Cover for the bare front of a small toy motor that stands shaft up. It is there for looks and carries no load.

Interfaces, from the motor's front face:
- boss 6.15 mm across and 1.7 mm high, in the middle
- can 20.1 mm across with two flats 15.1 mm apart, level with the top of the part that holds it
- shaft 2 mm, knurled to 2.04, turning at up to 5,500 rpm
- a spinning hub, 9.8 mm across, from 9 mm up
- other parts from 12.5 mm off the axis

The motor shakes all the time at 49 to 63 Hz, so the cover must not rattle or touch the shaft. Pushed on by hand over the shaft. 20,000 a year.

With nothing to carry, the cover only has to sit still and keep off the shaft. It is a low ABS dome, moulded straight up and down.

It is 20.4 mm across, which hides the can's round edge and its two flats. The rim is 1.1 mm high and the dome rises to a small hub, 3.2 mm high in all. That leaves 5.8 mm of air under the spinning hub.

A socket in the underside grips the motor's boss with three crush ribs. A plain bore 0.03 mm tight is not enough: a moulded bore of this size varies by some 0.05 mm either way, so some covers come out up to 0.02 mm loose. The hub above keeps such a cover on the shaft, but the boss is only 1.7 mm high and there is 5.8 mm of air, so the cover can shake off the boss, rattle and touch the shaft. The socket is therefore 6.3 mm across, and its ribs, 0.5 mm wide, reach in to a 6 mm circle. They are 0.15 mm tight on the boss, and still 0.1 mm with the bore at its widest. Socket and ribs have a lead-in at the mouth, so the boss finds its way in between the ribs.

The hole is 3 mm for a 2 mm shaft. The 0.5 mm of room all round lets the knurl pass during assembly and keeps the running shaft clear.

The part in FreeCAD (millimetres):

```python
"""Motor collar. A cover over the motor's front. It carries nothing, and is captive on the shaft under the spinning hub."""

import math
import FreeCAD as App
import Part
from FreeCAD import Vector

PRESS = 0.08  # interference on the diameter of a fit that is pressed in the factory
RIB_PRESS = 0.15  # the same for the crush ribs on the motor's boss, pushed on by hand; a moulded bore varies by 0.05 either way
TAPER = 0.8  # degrees, in the mouth of a socket longer than SEAT; this one is shorter and stays straight
SEAT = 2.5  # the socket of a straight part is straight over this length and opens by the taper
LEAD_IN = 0.3
BOSS_D, BOSS_H = 6.15, 1.7
SOCKET_D, RIBS, RIB_W = 6.3, 3, 0.5  # the socket clears the boss, and only its crush ribs grip
COLLAR_D, COLLAR_RIM, COLLAR_DOME, COLLAR_HUB_D, COLLAR_H, COLLAR_HOLE = 20.4, 1.1, 2.2, 6, 3.2, 3

ORIGIN, Z = Vector(0, 0, 0), Vector(0, 0, 1)


def lean(height, degrees):
    return height * math.tan(math.radians(degrees))


def turned(*outline):
    """A solid of revolution about z from (radius, z) corners."""
    points = [Vector(x, 0, z) for x, z in dict.fromkeys(outline)]
    return Part.Face(Part.makePolygon(points + points[:1])).revolve(ORIGIN, Z, 360)


def socket(d, length, press=PRESS):
    """The push-fit bore for a straight pin of diameter d, from z = 0 up: a lead-in, a drafted mouth, and a straight seat."""
    r, start = (d - press) / 2, max(length - SEAT, LEAD_IN)
    mouth = r + lean(start - LEAD_IN, TAPER)
    return turned((0, 0), (mouth + LEAD_IN, 0), (mouth, LEAD_IN), (r, start), (r, length), (0, length))


def ribbed_socket():
    """The bore for the motor's boss, from z = 0 up, with crush ribs that have their own lead-in."""
    bore = socket(SOCKET_D, BOSS_H, 0).rotated(ORIGIN, Z, -90)  # puts the seam inside a rib
    for i in range(RIBS):
        rib = Part.makeBox(1, RIB_W, BOSS_H, Vector(SOCKET_D / 2 - 0.5, -RIB_W / 2, 0))
        bore = bore.cut(rib.rotated(ORIGIN, Z, -90 + i * 360 / RIBS))
    return bore.fuse(socket(BOSS_D, BOSS_H, RIB_PRESS)).removeSplitter()  # trims the ribs to their circle


r, hub = COLLAR_D / 2, COLLAR_HUB_D / 2
outline = Part.makePolygon([
    Vector(hub, 0, COLLAR_DOME + 0.4),
    Vector(hub - 0.1, 0, COLLAR_H),
    Vector(COLLAR_HOLE / 2, 0, COLLAR_H),
    Vector(COLLAR_HOLE / 2, 0, 0),
    Vector(r, 0, 0),
    Vector(r - 0.1, 0, COLLAR_RIM),
])
dome = Part.Arc(
    Vector(r - 0.1, 0, COLLAR_RIM),
    Vector((r + hub) / 2, 0, COLLAR_DOME - 0.1),
    Vector(hub, 0, COLLAR_DOME + 0.4),
).toShape()
collar = Part.Face(Part.Wire(outline.Edges + [dome])).revolve(ORIGIN, Z, 360)
collar = collar.cut(ribbed_socket())

result = collar
Part.show(result)
```
